- Catches leaks under a water-cooled laser tube, leads them out at the left, and carries the tube's two brackets and a flow switch.
- Datum: x from the machine's middle, y back from the front face of the bridge tube below, z from that tube's top.
- Bridge tube: 40 mm wide, ends at x = ±680. A 5 mm leg at each end supports y = 0 to 97.
- Bracket screws, M5: x = -458 and 302, at y = 49 and 77. Nuts can't be reached later.
- Flow switch screws, M4: x = -650, y = 50 and 86.
- Each bracket brings about 30 N, centred at y = 63.
- A separate plate closes the right end at x = 685. Water must leave beyond the left leg.
- Room: the tube's saddles may come down to z = 18; the tube bay's cover is at y = 128.
- Welded to the bridge tube, its legs and the end plate, then painted with them. Wet at times. 300 a year.

A channel bent from 2 mm DC01 does both jobs, as gutter and as shelf. It is 97 mm wide, matching the legs, and 1385 mm long. The left end stays open and stands 15 mm past the leg, so water drips clear of it.

The sides are 16 mm high outside, which leaves a gutter 14 mm deep and 2 mm of air under the lowest saddle. They also stiffen the floor where it overhangs the bridge tube.

The brackets' load acts 23 mm behind that tube. Taking only a 32 mm strip of floor, 30 × 23 / (32 × 2² / 6) = 32 MPa, which is low for this steel.

Six holes take clinch nuts pressed in from below, four of 6.4 mm for M5 and two of 5.4 mm for M4. The screws then go in from above without a spanner underneath. The floor lies level, though, so some water stands round them, and past dry screws it would seep down the six threads and drip between the legs. I therefore have a non-hardening thread sealant put on every screw and into its hole, where it also covers the joint round the pressed nut. It stays soft, so the screws can still be turned; one that is taken out gets fresh sealant. Laser and brake need no tool of their own.

CAD program (build123d, mm):

```python
"""Drip tray, drawn where it stands in the machine: the brief's y = 0 is y = 1240 here, and its z = 0 is z = 646."""

import math
from functools import cache
from build123d import *

T2 = 2
GAP = 2
TUBE = 40
SILL_HALF = 678
TUBE_Y = 1303
SADDLE_XS = (-490, 270)
BRACKET_YS = (-14, 14)
BRACKET_FOOT = 20
BRIDGE_Y = 1260
BRIDGE_Z = 606
BRIDGE_HALF = SILL_HALF + GAP
BRIDGE_LEG_T = 5
DRIP_X, DRIP_Y, DRIP_Z, DRIP_H = (-700, BRIDGE_HALF + BRIDGE_LEG_T), (BRIDGE_Y - TUBE / 2, 1337), BRIDGE_Z + TUBE + T2, 14  # tray under the tube, open at the left
FLOW_AT, FLOW_HOLES = (-650, 1308), [(0, -18), (0, 18)]
CLINCH = {4: (5.4, 7.9), 5: (6.4, 8.7)}  # shank, body
Z = Vector(0, 0, 1)
UP = (Align.CENTER, Align.CENTER, Align.MIN)
CUT = Mode.SUBTRACT


def outline(points):
    """A face through the points (u, v), or (u, v, corner radius)."""
    corners, edges = [], []
    for before, here, after in zip([points[-1], *points], points, [*points[1:], points[0]]):
        p = Vector(*here[:2])
        a, b = (Vector(*before[:2]) - p).normalized(), (Vector(*after[:2]) - p).normalized()
        if len(here) == 2:
            corners.append((p, None, p))
        else:
            half = math.radians(a.get_angle(b)) / 2
            run = here[2] / math.tan(half)
            corners.append((p + a * run, p + (a + b).normalized() * (here[2] / math.sin(half) - here[2]), p + b * run))
    for (start, mid, end), (following, _, _) in zip(corners, [*corners[1:], corners[0]]):
        if mid is not None:
            edges.append(Edge.make_three_point_arc(start, mid, end))
        if (following - end).length > 1e-6:
            edges.append(Edge.make_line(end, following))
    face = Face(Wire(edges))
    return face if face.normal_at().Z > 0 else -face


def shifted(points, t):
    """The line that runs t to the right of the points."""
    ways = [(Vector(*b) - Vector(*a)).normalized().cross(Z) for a, b in zip(points, points[1:])]
    moved = [Vector(*p) + (a + b) * (t / (1 + a.dot(b))) for p, a, b in zip(points, [ways[0], *ways], [*ways, ways[-1]])]
    return [(p.X, p.Y) for p in moved]


def bent(points, t):
    """Section of a sheet t thick that lies to the right of the points, with an inside radius of t at each bend."""
    left, right = list(points), shifted(points, t)
    for k in range(1, len(points) - 1):
        a, b, c = (Vector(*p) for p in points[k - 1:k + 2])
        turns_right = (b - a).cross(c - b).Z < 0
        left[k], right[k] = (*left[k], 2 * t if turns_right else t), (*right[k], t if turns_right else 2 * t)
    return outline(left + right[::-1])


def section(face, plane, start, end, mode=Mode.ADD):
    """Extrudes a face on Plane.XY, YZ or XZ from start to end, along z, x or y."""
    way = Vector(*(abs(v) for v in plane.z_dir))
    extrude(Pos(way * start) * (plane * face), end - start, dir=way, mode=mode)


def facing(points, way):
    """Places at the points, with their z along way."""
    return [Plane(p, z_dir=way).location for p in points]


def rod(points, way, d, length, mode=Mode.ADD):
    with Locations(*facing(points, way)):
        Cylinder(d / 2, length, align=UP, mode=mode)


def drill(points, way, d, depth):
    """Plain holes, or through threads at their major diameter."""
    rod(points, way, d, depth, CUT)


def at_z(points, z):
    return [(x, y, z) for x, y in points]


def offsets(points, origin):
    return [(origin[0] + u, origin[1] + v) for u, v in points]


SADDLE_T = 24
BRACKET_XS = [x + SADDLE_T / 2 for x in SADDLE_XS]
BRACKET_SCREWS = [(x + BRACKET_FOOT, TUBE_Y + y) for x in BRACKET_XS for y in BRACKET_YS]


@cache
def make_drip_tray():
    (front, back), low, top = DRIP_Y, DRIP_Z - T2, DRIP_Z + DRIP_H
    with BuildPart() as tray:
        section(bent([(back, top), (back, low), (front, low), (front, top)], T2), Plane.YZ, *DRIP_X)
        # Water stands round these six holes: sealant goes on each screw and into its hole
        drill(at_z(BRACKET_SCREWS, low), Z, CLINCH[5][0], T2)
        drill(at_z(offsets(FLOW_HOLES, FLOW_AT), low), Z, CLINCH[4][0], T2)
    return tray.part


result = make_drip_tray()
```
